We need the piece that hangs a 400 W servo motor in the robot's base and lets its belt be tightened. Take the motor's shaft as origin, with y toward the driven pulley.

- Motor: 60 mm square, 1.3 kg, shaft up. Its flange has a pilot 50 mm across and 2.5 high, and four clearance holes for M4 on a 70 mm circle, on the diagonals.
- Base: two level ledges face down, with M4 threads at x ±37, y ±13. They are milled only between x ±44; outside that the raw casting stands 1.5 mm lower.
- The motor comes in from below with this piece already on it, and must then slide 1.5 mm each way along y.
- Peak motor torque is 3.8 N m on a pulley of 15.9 mm pitch radius, so the belt pulls with 240 N besides its tension.

It is dry and closed in there. Build rate is 1,500 a year.

A flat plate between ledge and motor flange does the whole job, so I cut it by laser from 4.76 mm DC01 steel and zinc plate it. It is 86 × 66 mm with R6 corners, which leaves 1 mm to the raw casting on each side.

A 50.2 mm hole takes the motor's pilot. The four motor holes are tapped M4 in the plate itself: 4.76 mm gives 1.2 diameters of thread, and no nuts are needed above.

Four slots at x ±37, y ±13 fit the ledge threads. They are 4.5 mm wide and let the plate travel 1.5 mm each way along y. At x = 37 a 9 mm washer still clears the motor's side by 2.5 mm, so the screws can be reached from below.

Friction holds the setting. Four M4 screws at about 3.9 kN grip with 4 × 3.9 × 0.15 = 2.3 kN, well over the belt's 240 N.

The part in build123d (millimetres):

```python
"""J1 motor plate."""

import math
from collections import namedtuple
from build123d import *

J2_HEIGHT = 320
J2_FORWARD = 100
UPPER_ARM = 250
FOREARM = 250
MOTOR_SHEET = 4.76
CLEARANCE = {3: 3.4, 4: 4.5, 5: 5.5, 8: 9}
LINK_X = 48.5
FORK_X = 50
FLOOR_X = 56
RIM_X = 70
J2_LOBE = (-J2_FORWARD, J2_HEIGHT, 55)
SHOULDER_LOBE = (11, 262, 49)
LID_SLOPE = 18
J3_LOBE = (0, UPPER_ARM, 47)
J4_MOTOR_WAY = -96
SLOT_X = 38
FORK_FLOOR_X = 45
FORK_RIM_X = 60
WRIST_HALF = 37
Motor = namedtuple("Motor", "watts torque amps frame circle screw screws pilot flange stack brake encoder shaft reach sockets")  # brake in N m; sockets at the side or in the tail
MOTORS = {"J1": Motor(400, 1.27, 2.8, 60, 70, 4, 4, 50, 7, 68, 0, 22, 14, 28, "side"),
          "J2": Motor(400, 1.27, 2.8, 60, 70, 4, 4, 50, 7, 68, 1.3, 22, 14, 28, "tail"),
          "J3": Motor(150, 0.48, 1.4, 40, 46, 4, 2, 30, 5, 70, 0.5, 20, 8, 26, "tail"),
          "J4": Motor(50, 0.16, 0.6, 40, 46, 4, 2, 30, 5, 38, 0, 20, 8, 25, "side"),
          "J5": Motor(50, 0.16, 0.6, 40, 46, 4, 2, 30, 5, 38, 0.3, 20, 8, 20, "tail"),
          "J6": Motor(50, 0.16, 0.6, 40, 46, 4, 2, 30, 5, 38, 0, 20, 8, 20, "tail")}
MOTOR_SCREWS_AT = 135
Bearing = namedtuple("Bearing", "number bore outside width")
B684, B688, B6801 = Bearing(684, 4, 9, 4), Bearing(688, 8, 16, 5), Bearing(6801, 12, 21, 5)
B6805, B6808, B6810 = Bearing(6805, 25, 37, 7), Bearing(6808, 40, 52, 7), Bearing(6810, 50, 65, 7)
Cup = namedtuple("Cup", "size outside flange circle screws screw body reach output disc bolts teeth hub front rear grams")
Bolts = namedtuple("Bolts", "circle count start d length grade washers")  # a ring of screws in a cup gear's output
J2_BOLTS, J3_BOLTS = Bolts(40, 8, 22.5, 5, 16, "10.9", True), Bolts(29, 8, 22.5, 5, 16, "", False)
J5_BOLTS, J6_BOLTS = Bolts(18, 7, -90, 3, 10, "12.9", True), Bolts(14, 7, 90, 3, 8, "12.9", False)
CUP_25 = Cup(25, 92, 8, 83, 12, 4, 74, 36, 58, 20, (J2_BOLTS,), 10, 7, B6801, B688, (720, 380, 230))
CUP_20 = Cup(20, 76, 8, 69, 12, 3, 62, 28, 48, 12, (J3_BOLTS,), 8, 7, B6801, B688, (420, 190, 120))
CUP_14 = Cup(14, 55, 7, 48, 8, 3, 41, 16, 32, 8, (J5_BOLTS, J6_BOLTS), 5.5, 4.5, B688, B684, (135, 52, 38))
Stop = namedtuple("Stop", "d tight seat reach thread buffer high proud")  # tight: the least of r5; thread: for pulling the pin; diameter and height of a buffer
LARGE_STOP, SMALL_STOP = Stop(8, 0.02, 20, 8, 4, 10, 6, 1.5), Stop(5, 0.015, 14, 4.5, 3, 5, 3.5, 1)
Fork = namedtuple("Fork", "name centre link inner floor rim gear far web stop stop_at toward clock belt_x tie")
J2 = Fork("J2", J2_LOBE[:2], LINK_X, FORK_X, FLOOR_X, RIM_X, CUP_25, B6810, 12, LARGE_STOP, (43, 150), SHOULDER_LOBE[:2], LID_SLOPE, 78, (-47, 281, 140))
J3 = Fork("J3", J3_LOBE[:2], LINK_X, FORK_X, FLOOR_X, RIM_X, CUP_20, B6808, 21, LARGE_STOP, (37, 90), (4, 0), 45, 78, None)
J5 = Fork("J5", (-FOREARM, 0), WRIST_HALF, SLOT_X, FORK_FLOOR_X, FORK_RIM_X, CUP_14, B6805, 25, SMALL_STOP, (24, 0), (-127, -6), 0, 63.5, (-168, 10, 180))
SLOT_TRAVEL = 3


def polar(r, angle):
    return r * math.cos(math.radians(angle)), r * math.sin(math.radians(angle))


def angle_to(a, b):
    return math.degrees(math.atan2(b[1] - a[1], b[0] - a[0]))


def bolt_circle(d, count, start=0):
    return [polar(d / 2, start + 360 * k / count) for k in range(count)]


def four(u, v):
    return [(u, v), (-u, v), (-u, -v), (u, -v)]


def arcs(circles, inset=0):
    """Start, middle and end of each arc of an outline that runs anticlockwise round circles (u, v, r); hollow arcs have a negative r."""
    normals = [math.degrees(math.atan2(b[1] - a[1], b[0] - a[0]) - math.acos((a[2] - b[2]) / math.dist(a[:2], b[:2])))
               for a, b in zip(circles, circles[1:] + circles[:1])]
    found = []
    for (u, v, r), enter, leave in zip(circles, normals[-1:] + normals, normals):
        sweep = (leave - enter) % 360 if r > 0 else -((enter - leave) % 360)
        found.append([Vector(u, v) + Vector(polar(r - inset, enter + sweep * k / 2)) for k in range(3)])
    return found


def outline(circles, inset=0):
    bends = arcs(circles, inset)
    return Wire([edge for a, b in zip(bends, bends[1:] + bends[:1]) for edge in (Edge.make_three_point_arc(*a), Edge.make_line(a[2], b[0]))])


def corners(*points):
    """The circles that round the corners (u, v, r) of an anticlockwise polygon."""
    circles = []
    for before, (u, v, r), after in zip(points[-1:] + points, points, points[1:] + points[:1]):
        a, b = (Vector(before[:2]) - Vector(u, v)).normalized(), (Vector(after[:2]) - Vector(u, v)).normalized()
        centre = Vector(u, v) + (a + b) * (r / abs(a.cross(b).Z))
        circles.append((centre.X, centre.Y, math.copysign(r, b.cross(a).Z)))
    return circles


def oblong(u0, u1, v0, v1, r):
    return corners((u0, v0, r), (u1, v0, r), (u1, v1, r), (u0, v1, r))


def plate(width, length, r):
    return oblong(-width / 2, width / 2, -length / 2, length / 2, r)


def pattern(width, length):
    return four(width / 2, length / 2)


def motor_way(fork):
    return angle_to(fork.centre, fork.toward)


MOTOR_PLATES = {"J1": (plate(86, 66, 6), pattern(74, 26), 90),
                "J2": ([arc for boss in (-90, 0) for arc in ((0, 0, 42.5), (*polar(37, boss - 19), 6), (*polar(44.5, boss), -7), (*polar(37, boss + 19), 6))],
                       [(35.5, -10.5), (10.5, -35.5), (-36, 0), (0, 36)], motor_way(J2) - J2.clock),
                "J3": ([(8, 0, 27), (4, 8, 26), (-22, -1, 12), (0, -8, 27)], [(5, 27), (5, -27), (-27, 0)], motor_way(J3) - J3.clock),
                "J4": (corners((-30, -19.5, 5), (34, -19.5, 5), (34, -7, 3), (22.5, -3, 3), (22.5, 22, 14), (-30, 22, 4)), [(-25, -13), (-25, 12), (28, -13)], J4_MOTOR_WAY),
                "J5": (corners((-36, -21, 5), (22.5, -21, 8), (22.5, 22, 5), (-6, 34, 6), (-36, 34, 5)), [(-29, -15.5), (-29, 18), (-14, 28)], motor_way(J5))}
Flat = namedtuple("Flat", "thickness rim windows holes tapped", defaults=((),))  # holes and tapped: (x, y, d)


def sized(places, d):
    return [(x, y, d) for x, y in places]


def about(centre, places):
    return [(centre[0] + u, centre[1] + v, *rest) for u, v, *rest in places]


def motor_plate(joint):
    motor, (rim, slots, way) = MOTORS[joint], MOTOR_PLATES[joint]
    slot = sized(bolt_circle(SLOT_TRAVEL, 2, way), CLEARANCE[4] / 2)
    return Flat(MOTOR_SHEET, rim, [about(at, slot) for at in slots], [(0, 0, motor.pilot + 0.2)], sized(bolt_circle(motor.circle, motor.screws, MOTOR_SCREWS_AT), motor.screw))


joint = "J1"
sheet = motor_plate(joint)

with BuildPart() as piece:
    with BuildSketch():
        add(Face(outline(sheet.rim), [outline(window) for window in sheet.windows]))
        for x, y, d in [*sheet.holes, *sheet.tapped]:
            with Locations((x, y)):
                Circle(d / 2, mode=Mode.SUBTRACT)
    extrude(amount=sheet.thickness)

result = piece.part
```
